This is the front of a desktop gluing robot's base; it carries the controls and closes the mains compartment. 300 a year. Datum: on the deck's top, midway across and 189.8 behind its front edge, x right, y back, z up.

- End caps meet it at x ±222, each with M4 screws at (y, z) = (-195.5, -4.5), (-240, -46), (-228, -106.7).
- The floor's top is at z -111.7; M4 screws come up at y -219, x ±65 and ±190. An earth lead needs M4 at (160, -218).
- A drawer's tongue, 2.3 thick, slides along the floor to y -212 and must not lift.
- For a standing operator: 19 mm buttons at x 10, 60, 160 and a 22 mm stop at x 110.
- At z -88: a rocker at x 125 (hole 28.5 x 22, clips for a 3 mm panel, 6 proud) that must not get knocked, and a data socket at x -130 (19.6 x 11.4, M3 screws 25 apart).

Stay between y -255 and -190.

One constant section can hold the controls, the floor and the end screws, so I extrude it in 6063-T6, cut 444 mm long and mill only the openings.

The buttons sit on a face sloped 32 degrees, 52 mm long, which looks up at a standing operator. Below the nose the wall steps back 12 mm. The rocker stands 6 mm proud there, so the nose shields it. The panel is 3 mm thick, as the rocker's clips need.

Where the end screws go, the section thickens into solid lands, tapped M4, 10 deep. The top land, 11 x 9 mm, also stiffens the edge along the deck.

At the bottom a 6 mm foot takes the floor's threads. Behind it a lip hangs 2.4 mm above the floor and rises to 3.4 mm at its tip, so the drawer's tongue finds its way in and then cannot lift. The threads stay bare metal, for the earth.

The model, in build123d:

```python
"""Front wall."""

import math
from build123d import *

UP, DOWN, LEFT, RIGHT, FORE, AFT = (0, 0, 1), (0, 0, -1), (-1, 0, 0), (1, 0, 0), (0, -1, 0), (0, 1, 0)
CUT = Mode.SUBTRACT
G18, G14 = 9.728, 13.157
PITCH = {2: 0.4, 3: 0.5, 4: 0.7, 5: 0.8, 6: 1, 8: 1.25, G18: 0.907, G14: 1.337}
TRAY_T = 2.28
BASE_HALF, DECK_Z, FOOT_H = 230, 130, 16
LOW = FOOT_H + TRAY_T - DECK_Z
NOSE_Y = -245
PLINTH_Y = -233
BROW_Y = -201
DECK_FRONT = -190
NOSE_TOP, NOSE_LOW, PLINTH_TOP = -28, -47, -64
FRONT_OUTLINE = [(DECK_FRONT, 0), (BROW_Y, 0, 3), (NOSE_Y, NOSE_TOP, 3), (NOSE_Y, NOSE_LOW, 2), (PLINTH_Y, PLINTH_TOP, 2), (PLINTH_Y, LOW, 1)]
SLOPE = math.degrees(math.atan2(-NOSE_TOP, BROW_Y - NOSE_Y))
FRONT_WALL = 3
CAP_T = 8
FLOOR_FRONT_SCREWS = [(x, -219) for x in (-190, -65, 65, 190)]
BUTTONS_X, STOP_X, ROCKER_X, SOCKET_X, PLINTH_Z = (10, 60, 160), 110, 125, -130, -88
ROCKER_CUT, DSUB_CUT, DSUB_PITCH = (28.5, 22), (19.6, 11.4), 25  # D-sub shell size E
FRONT_EARTH_AT = (160, -218)


def frame(origin, x_dir, z_dir):
    return Location(Plane(origin, x_dir, z_dir))


def grid(dx, dy, at=(0, 0)):
    return [(at[0] + i * dx / 2, at[1] + j * dy / 2) for i in ((-1, 1) if dx else (0,)) for j in ((-1, 1) if dy else (0,))]


def on(way, level, points):
    """Places on a face at that level which looks along way; points are the two other coordinates, in the order x, y, z."""
    k = [abs(w) for w in way].index(1)
    return [frame((*p[:k], level, *p[k:]), AFT if k == 0 else RIGHT, way) for p in points]


ON_SLOPE = Pos(0, (BROW_Y + NOSE_Y) / 2, NOSE_TOP / 2) * Rot(SLOPE, 0, 0)


def drilled(places, d, depth):
    with Locations(*places):
        Cylinder(d / 2, depth, align=(Align.CENTER, Align.CENTER, Align.MAX), mode=CUT)


def tapped(places, m, depth):
    """A blind thread, with its tap drill three pitches deeper."""
    drilled(places, m, depth)
    drilled(places, round(m - PITCH[m], 1), depth + 3 * PITCH[m])


def outline(*corners):
    """A closed sketch through corners (u, v) or (u, v, radius)."""
    with BuildSketch() as sketch:
        Polygon(*[c[:2] for c in corners], align=None)
        for u, v, radius in (c for c in corners if len(c) == 3):
            fillet(sketch.vertices().sort_by_distance((u, v, 0))[0], radius)
    return sketch.sketch


def pads(width, height, radius, points=((0, 0),)):
    with BuildSketch() as sketch:
        with Locations(*points):
            if not radius:
                Rectangle(width, height)
            elif 2 * radius < min(width, height):
                RectangleRounded(width, height, radius)
            else:
                SlotOverall(max(width, height), min(width, height), rotation=90 * (height > width))
    return sketch.sketch


def prism(axis, sketch, start, end, mode=Mode.ADD):
    """Extrudes a sketch along x, y or z; the sketch's u and v are the two other axes."""
    plane, way = {"x": (Plane.YZ, RIGHT), "y": (Plane.XZ, AFT), "z": (Plane.XY, UP)}[axis]
    extrude(Pos(Vector(way) * min(start, end)) * (plane * sketch), amount=abs(end - start), dir=way, mode=mode)


def front_wall_section():
    down, along = FRONT_WALL / math.cos(math.radians(SLOPE)), math.tan(math.radians(SLOPE))
    nose, plinth = NOSE_Y + FRONT_WALL, PLINTH_Y + FRONT_WALL
    return outline(*FRONT_OUTLINE, (-213, LOW, 1), (-213, LOW + 2.4), (-207, LOW + 3.4), (-207, LOW + 6, 1), (-223, LOW + 6, 1), (-223, LOW + 10, 2), (plinth, LOW + 10, 2),
                   (plinth, PLINTH_TOP + 1, 2), (nose + 6.5, PLINTH_TOP + 9, 2), (nose + 6.5, NOSE_LOW + 6, 3), (nose, NOSE_LOW + 6, 2),
                   (nose, NOSE_TOP - down + FRONT_WALL * along, 1), (BROW_Y, -down, 1), (BROW_Y, -9, 2), (DECK_FRONT, -9, 1))


FRONT_PORTS = [(-195.5, -4.5), (NOSE_Y + 5, NOSE_LOW + 1), (PLINTH_Y + 5, LOW + 5)]

half = BASE_HALF - CAP_T
with BuildPart() as wall:
    prism("x", front_wall_section(), -half, half)
    drilled([ON_SLOPE * Pos(x, 0) for x in BUTTONS_X], 19.5, FRONT_WALL + 0.5)
    drilled([ON_SLOPE * Pos(STOP_X, 0)], 22.5, FRONT_WALL + 0.5)
    prism("y", pads(*ROCKER_CUT, 1.7, [(ROCKER_X, PLINTH_Z)]), PLINTH_Y, PLINTH_Y + FRONT_WALL, CUT)
    prism("y", pads(*DSUB_CUT, 2, [(SOCKET_X, PLINTH_Z)]), PLINTH_Y, PLINTH_Y + FRONT_WALL, CUT)
    drilled(on(FORE, PLINTH_Y, grid(DSUB_PITCH, 0, (SOCKET_X, PLINTH_Z))), 3, FRONT_WALL)
    drilled(on(DOWN, LOW, FLOOR_FRONT_SCREWS + [FRONT_EARTH_AT]), 4, 6)
    tapped(on(LEFT, -half, FRONT_PORTS) + on(RIGHT, half, FRONT_PORTS), 4, 10)

result = wall.part
```
